Background: a robot kit has cross rods whose length pupils can set. A sleeve forms one half; this part is the half that slides in it.
- Datum: the axis of its first socket, with x toward the sleeve.
- Kit studs (5.85 mm root, 4.0 mm neck, 5.5 mm head, 7.9 mm long) plug in crosswise at x 0 and 12.5. The outer end, at x -6.25, must also fit a kit socket, for other builds: 5.8 mm eight-sided mouth, 5.1 mm throat centred 6.25 mm deep.
- At the robot's setting the sleeve starts at x 57.5. Its channel is 7.7 mm square and ends at x 118.75.
- One channel wall has slots, 1.5 mm long in x and 7 mm wide, every 3.125 mm from x 78.75 to 116.25. The slot at x 85 is the one in use, and all must be usable.
- The frame fixes the length once built; until then the rod must keep its setting.
- 40,000 a year, for classrooms.

The rod must click into any slot and stay there while a pupil builds on, so it needs a spring. I mould that spring into the tongue, which saves a separate piece.

The tongue is 7.6 mm square, 0.1 mm under the channel, and overlaps the sleeve by 29.5 mm to stay straight. It ends at x 87, only 2 mm past the tooth. At the shortest setting it therefore still stops 0.5 mm before the channel's end.

A finger 1.7 mm thick and 3.2 mm wide lies between two prongs that guard it. Its tooth stands 0.55 mm proud with 45 degree flanks, so a firm pull moves it on. Springing 0.5 mm over 8 mm strains the root by 1.5 x 1.7 x 0.5 / 8² = 2 %, which ABS stands.

Nine pockets hollow the tongue to 1.1 mm walls with rungs between. The head is two kit cells with a stud, and the mould parts through that stud.

The model, in CadQuery:

```python
"""Rod slider."""

import math
import cadquery as cq

PITCH = 12.5
HALF = PITCH / 2
WIDTH = 12.2
WALL = 1.1
FLOOR = 1.1
DRAFT, BOSS_DRAFT = 0.5, 0.75
SLOPE = math.tan(math.radians(DRAFT))
INSIDE = WIDTH - 2 * WALL
TUBE = 8.2
MOUTH = 5.7
THROAT = 5.1
LAND = 1.0
THROAT_ANGLE = 20
SLIT = 1.0
SLOT_LENGTH, SLOT_WIDTH = 9.6, 2.2
NOTCH_LENGTH, NOTCH_WIDTH, NOTCH_DEPTH = 7.2, 1.8, 0.4
FOOT_LENGTH, NECK, HEAD, HEAD_ANGLE = 2.4, 4.0, 5.5, 30
TIGHT = 0.04  # on the diameter
FOOT = MOUTH + 2 * HALF * SLOPE + TIGHT
THROAT_RUN, HEAD_RUN = (1 / math.tan(math.radians(angle)) for angle in (THROAT_ANGLE, HEAD_ANGLE))
SHOULDER = HALF + (LAND + (HEAD - THROAT - TIGHT) * THROAT_RUN) / 2
HEAD_LENGTH = 0.7
LEAD_IN = 0.4
ROOT = 0.3
TONGUE = 7.6
DETENT_FIRST = 21.25
DETENT_PITCH = PITCH / 4
DETENT_WIDTH = 1.5
DETENT_USED, TOOTH, FINGER, FINGER_DEPTH = 10, 0.55, 10.0, 1.7
RUNGS = 9
UPPER = 5.5


def octagon(flats):
    a = flats / 2
    b = a * math.tan(math.radians(22.5))
    return [(a, b), (b, a), (-b, a), (-a, b), (-a, -b), (-b, -a), (b, -a), (a, -b)]


def throat_outline(throat):
    """The mouth's outline, narrowed only where the tube springs: across the slit."""
    corner = MOUTH / math.sqrt(2)
    long, wide = MOUTH / 2, throat / 2
    half = [(long, corner - long), (corner - wide, wide), (wide - corner, wide), (-long, corner - long)]
    return half + [(-x, -y) for x, y in half]


def head_outline(end):
    """Half section of the lead-in at the end of a stud or pin."""
    return [(end - LEAD_IN, HEAD / 2), (end, HEAD / 2 - LEAD_IN), (end, 0)]


def stud_foot():
    """Eight-sided, with the taper of a socket's mouth and a lead-in."""
    return (
        cq.Workplane("YZ", origin=(-ROOT, 0, 0))
        .polyline(octagon(FOOT + 2 * ROOT * SLOPE))
        .close()
        .extrude(ROOT + FOOT_LENGTH, taper=DRAFT)
        .faces(">X")
        .edges()
        .chamfer(ROOT)
    )


def stud():
    """Along x, on a face at x = 0. The eight-sided foot keys it in steps of 45 degrees."""
    collar = (MOUTH - 2 * ROOT) / 2
    neck = [(FOOT_LENGTH + collar - NECK / 2, NECK / 2), (SHOULDER - (HEAD - NECK) / 2 * HEAD_RUN, NECK / 2)]
    return (
        cq.Workplane("XY")
        .polyline([(-ROOT, 0), (-ROOT, collar), (FOOT_LENGTH, collar), *neck, (SHOULDER, HEAD / 2), *head_outline(SHOULDER + HEAD_LENGTH)])
        .close()
        .revolve(360, (0, 0, 0), (1, 0, 0))
        .union(stud_foot())
    )


def half_bore():
    """One mouth of a socket, from the middle of the throat up to the face."""
    ramp_top = (LAND + (MOUTH - THROAT) * THROAT_RUN) / 2
    sections = [
        (0, throat_outline(THROAT)),
        (LAND / 2, throat_outline(THROAT)),
        (ramp_top, octagon(MOUTH)),
        (HALF + ROOT, octagon(MOUTH + 2 * (HALF + ROOT) * SLOPE)),
    ]
    wires = [cq.Wire.makePolygon([cq.Vector(x, y, z) for x, y in outline], close=True) for z, outline in sections]
    return cq.Workplane(obj=cq.Solid.makeLoft(wires, True))


def socket_tube():
    """A round boss with draft; TUBE is the diameter of its top."""
    height = PITCH - FLOOR
    base = TUBE / 2 + height * math.tan(math.radians(BOSS_DRAFT))
    return cq.Workplane(obj=cq.Solid.makeCone(base, TUBE / 2, height, cq.Vector(0, 0, FLOOR - HALF)))


def socket_bore():
    """Both mouths, the slit that lets the tube spring, and the cross in the smooth face."""
    open_face = cq.Workplane("XY", origin=(0, 0, HALF))
    smooth_face = cq.Workplane("XY", origin=(0, 0, -HALF))
    slit = open_face.rect(SLOT_LENGTH, SLIT + 2 * HALF * SLOPE).extrude(-HALF, taper=DRAFT)
    slot_taper = math.degrees(math.atan((SLOT_WIDTH - SLIT) / PITCH))
    slot = smooth_face.rect(SLOT_LENGTH, SLOT_WIDTH).extrude(HALF, taper=slot_taper)
    notch = cq.Workplane("XY", origin=(0, 0, -HALF)).rect(NOTCH_WIDTH, NOTCH_LENGTH).extrude(NOTCH_DEPTH)
    return (
        half_bore()
        .union(half_bore().rotate((0, 0, 0), (1, 0, 0), 180))
        .union(slit)
        .union(slot)
        .union(notch)
    )


def rod_head():
    """The two sockets at either end of a telescopic rod, as what is cut."""
    pockets = (
        cq.Workplane("XY", origin=(0, 0, HALF))
        .pushPoints([(WALL / 4, 0), (PITCH - WALL / 4, 0)])
        .rect(PITCH - 1.5 * WALL, INSIDE)
        .extrude(FLOOR - PITCH, taper=DRAFT)
    )
    for x in (0, PITCH):
        pockets = pockets.cut(socket_tube().translate((x, 0, 0))).union(socket_bore().translate((x, 0, 0)))
    return pockets


TOOTH_X = 2 * UPPER * PITCH - DETENT_FIRST - DETENT_USED * DETENT_PITCH
TONGUE_END = TOOTH_X + 2

top, inner = TONGUE / 2, TONGUE - 2 * WALL
body = (
    cq.Workplane("XY")
    .center(HALF, 0)
    .rect(2 * PITCH, WIDTH)
    .extrude(HALF, taper=DRAFT)
    .mirror("XY", union=True)
)
tongue = (
    cq.Workplane("XY")
    .center((PITCH + TONGUE_END) / 2, 0)
    .rect(TONGUE_END - PITCH, TONGUE)
    .extrude(top, taper=DRAFT)
    .mirror("XY", union=True)
)
gaps = (
    cq.Workplane("XY", origin=(0, 0, top))
    .pushPoints([(1.5 * PITCH + WALL + k * HALF + (HALF - WALL) / 2, 0) for k in range(RUNGS)])
    .rect(HALF - WALL, inner)
    .extrude(FLOOR - TONGUE, taper=DRAFT)
)

# a sprung finger between two prongs, whose tooth clicks into the sleeve's slots
fork = (
    cq.Workplane("XY", origin=(0, 0, -top))
    .center(TONGUE_END, 0)
    .rect(2 * FINGER, inner)
    .extrude(TONGUE, taper=DRAFT)
)
half = DETENT_WIDTH / 2
root, under = TONGUE_END - FINGER - 1, top - FINGER_DEPTH
finger = (
    cq.Workplane("XZ")
    .workplane(offset=WALL - inner / 2)
    .polyline([
        (root, under),
        (TOOTH_X + half, under),
        (TOOTH_X + half, top),
        (TOOTH_X + half - TOOTH, top + TOOTH),
        (TOOTH_X - half + TOOTH, top + TOOTH),
        (TOOTH_X - half, top),
        (root, top),
    ])
    .close()
    .extrude(inner - 2 * WALL)
)

result = (
    body.union(tongue)
    .cut(rod_head())
    .cut(gaps)
    .cut(fork)
    .union(finger)
    .union(stud().rotate((0, 0, 0), (0, 0, 1), 180).translate((-HALF, 0, 0)))
)
```
